Each of the two arms of a hand press ends in a grip, and this is the part that the palm and fingers close on. Distances run along the grip's axis from the outer face of its front cap.

- Cap skirts 17.04 mm in diameter fit inside both ends, from 1.2 to 5 mm and from 91.9 to 95.7 mm. Each cap has a rounded edge 1.2 mm long outside the grip.
- Inside, a flat tang from the arm lies against the wall that the hand presses, from 20 to 35 mm.
- A hand 85 mm wide squeezes with 200 N, centred at 48.5 mm.
- Wet hands, dishwasher; the whole press should be light.
- 400,000 a year, two per press.

The caps settle the length, 94.5 mm, which also leaves an 85 mm hand some room. They need a 17.0 mm bore to be 0.04 mm tight.

That leaves the wall. With 0.5 mm the outside is 18 mm and the section modulus 117 mm³. Even if the tube carried the whole moment at the front cap, 200 × 48.45 / 117 = 83 MPa, well below the 210 MPa or so at which annealed 304 stainless yields. Each tube weighs about 21 g.

I saw it from stock welded tube with square ends and no holes. The mouths are sized on a mandrel, since the caps' fit is closer than stock tube can be trusted to hold. The saw's inner burrs are brushed off before that, as they would catch the mandrel and the caps. Belt finishing takes off the outer burrs and leaves a satin surface.

The part in OpenSCAD (millimetres):

```openscad
// Tube. Its front end lies at x = 0, which is 1.2 mm behind the front cap's outer face.

$fn = 96;

TUBE_D = 18;
TUBE_L = 94.5;
TUBE_WALL = 0.5;
BORE = TUBE_D - 2 * TUBE_WALL;

eps = 0.01;

module tube() {
    rotate([0, 90, 0])
        difference() {
            cylinder(d = TUBE_D, h = TUBE_L);
            translate([0, 0, -eps])
                cylinder(d = BORE, h = TUBE_L + 2 * eps);
        }
}

tube();
```
